This piece hangs a 245 g camera gimbal from a drone's nose and houses its pan motor.

Origin: where the pan axis crosses the level plane of the dampers. X runs to the drone's left, Y to its rear. The axis leans back 18° toward its top.
- Dampers: (±16, −16) and (±16, 18), neck 4.6 mm, groove 1.6 mm. M2 safety screws at (±20, 0), 3.5 mm of thread.
- Along the axis, from the housing's lower face, 6.4 mm below the origin: flanged bearings, 6 × 10 × 3 mm, with flanges under 0 and on 6.6; stator, bore 12, outside 17, from 1.9 to 6.9; rotor 19.6 across, up to 8.6; sensor board 21.8 across at 10; cap at 12.2. Leads arrive from behind.
- Below turns a disc, 26 mm across, 0.9 mm away. An arm 12.7 mm wide leaves it rearward, its back about 2 mm under the housing at 15 mm radius. It must stop at 65° either way, against 0.03 N m.

Wet. 30,000 a year.

The level dampers and the leaning motor meet in one piece, so no joint can upset the angle. Die-cast A380 holds the bearings firmly and carries the motor's heat away; the casting is painted against water.

The die opens along the pan axis. The ears lie 18° across it, with edges parallel to the draw, and the parting runs through them. They are 1.6 mm thick, as the dampers' grooves ask.

The housing is a cup with a tube in its middle. The tube carries the bearings inside and the stator outside, so both share one axis. Its bore is reamed to 9.99 mm, 0.01 mm under the rings. A ledge at 10 mm takes the sensor board, and a notch in the rim lets the leads in.

Two lugs hang 4.5 mm below the cup, just outside the disc, and catch the arm at 65°. With a lever of about 14 mm, 0.03 N m presses on them with 2 N. Bosses under the ears give the safety screws at least 3.6 mm of thread.

The model, in CadQuery:

```python
"""Gimbal hanger. The cup of the pan motor, with two level ears for the four dampers and two bosses for the safety screws.

Drawn in the pan motor's frame: the origin is the middle of the cup's lower face, 6.4 mm down the pan axis from the dampers' plane.
Z runs up that axis, which leans back 18°; +X is the drone's left, and +Y points to the rear.
"""

import math
import cadquery as cq

BEARING_PRESS = 0.01
PAN_LEAN = 18
PAN_RANGE = 65
CUP_D = 24.4
CUP_H = 12.2
CUP_FLOOR = 1.4
CUP_TUBE = 6.6
CUP_LEDGE = 10
GIMBAL_BEARING = (6, 10, 3, 11.2, 0.6)  # MF106
CUP_BORE = GIMBAL_BEARING[1] - BEARING_PRESS
DAMPERS = [(x, y) for x in (-16, 16) for y in (-16, 18)]
EAR_AT = 6.4
EAR_T = 1.6
DAMPER_NECK = 4.6
SAFETY_X = 20


def tan(degrees):
    return math.tan(math.radians(degrees))


def pin(x, y, root, tip, d, draft):
    """An upright round, d across at its tip, that widens toward its root."""
    at, length = cq.Plane((x, y, tip), (3, 2, 0), (0, 0, root - tip)), abs(root - tip)
    cone = cq.Solid.makeCone(d / 2, d / 2 + length * tan(draft), length)
    return cq.Workplane(obj=cone.moved(at.location))


def rounded(w, l, corner):
    return cq.Sketch().rect(w, l).vertices().fillet(corner).reset()


def pad(x, y, root, tip, w, l, corner, draft):
    """An upright bar with round corners, w by l at its tip, that widens toward its root."""
    grow = abs(root - tip) * tan(draft)
    wide = rounded(w + 2 * grow, l + 2 * grow, corner + grow)
    return (
        cq.Workplane("XY", origin=(x, y, tip))
        .placeSketch(rounded(w, l, corner), wide.moved(cq.Location((0, 0, root - tip))))
        .loft(ruled=True)
    )


def turned(profile):
    """A profile (r, z), turned about Z."""
    return cq.Workplane("XZ").polyline(profile).close().revolve(360, (0, 0, 0), (0, 1, 0))


EARS = cq.Plane(cq.Location((0, 0, EAR_AT), (PAN_LEAN, 0, 0)))  # level, in the pan motor's frame


def ear(outline):
    """A level plate with upright sides, EAR_T thick."""
    height = EAR_T / math.cos(math.radians(PAN_LEAN))
    plate = cq.Solid.extrudeLinear(outline, [], cq.Vector(0, 0, height))
    return cq.Workplane(obj=plate).translate((0, 0, -height / 2))


def cup_room():
    """The inside of a motor cup: bearing tube, stator shoulder, board ledge and cable notch."""
    bore = CUP_BORE / 2
    room = turned([
        (0, -0.3), (bore, -0.3), (bore, CUP_TUBE), (5.83, CUP_TUBE), (5.97, 1.9), (6.35, 1.9),
        (6.4, CUP_FLOOR), (10.36, CUP_FLOOR), (10.65, CUP_LEDGE), (10.98, CUP_LEDGE),
        (11.05, CUP_H + 1), (0, CUP_H + 1),
    ]).rotate((0, 0, 0), (0, 0, 1), -90)
    return room.union(pad(0, 12.2, CUP_H + 1, CUP_LEDGE - 0.4, 3.4, 6, 0.8, 3))


def pan_stops():
    """Two lugs that hang beside the pan link's disc; its arm meets them at the ends of the pan."""
    lug = pad(-7.7, 13.8, EAR_AT, -4.5, 2.4, 3.4, 0.3, 1.5).union(pad(-7.4, 10.6, EAR_AT, 0.1, 1.8, 5, 0.3, 1.5))
    return lug.rotate((0, 0, 0), (0, 0, 1), PAN_RANGE).mirror("YZ", union=True)


r, lean, slope = CUP_D / 2, 0.2, tan(1.5)
shift = -slope * r * tan(PAN_LEAN)
(_, front), (x, rear) = DAMPERS[0], DAMPERS[-1]

bar = rounded(2 * SAFETY_X + 7.6, 9, 2).faces().val().outerWire()
slots = (
    cq.Workplane(EARS)
    .pushPoints([(-x, (front + rear) / 2), (x, (front + rear) / 2)])
    .slot2D(rear - front + 8.6, 8.6, 90)
)
ears = ear(bar.moved(EARS.location))
for slot in slots.vals():
    ears = ears.union(ear(slot))

boss = pin(SAFETY_X - 0.2, 0.6, EAR_AT + 2, EAR_AT - 3, 5.4, 2).cut(
    cq.Workplane(EARS).box(30, 20, 10, centered=(False, True, False))
)

damper_holes = cq.Workplane(EARS).pushPoints(DAMPERS).circle(DAMPER_NECK / 2).extrude(3, both=True)
safety_holes = (
    cq.Workplane(EARS)
    .workplane(offset=-5)
    .pushPoints([(-SAFETY_X, 0), (SAFETY_X, 0)])
    .circle(1)
    .extrude(8)
)  # M2

hanger = (
    pin(0, shift, CUP_H, 0, 2 * (r + lean - EAR_AT * slope), 1.5)
    .intersect(pin(0, -shift, -1, CUP_H + 1, 2 * (r + lean - (CUP_H + 1 - EAR_AT) * slope), 1.5))
    .union(ears)
    .union(pan_stops())
    .union(boss)
    .union(boss.mirror("YZ"))
    .cut(cup_room())
    .cut(damper_holes)
    .cut(safety_holes)
)

result = hanger
```
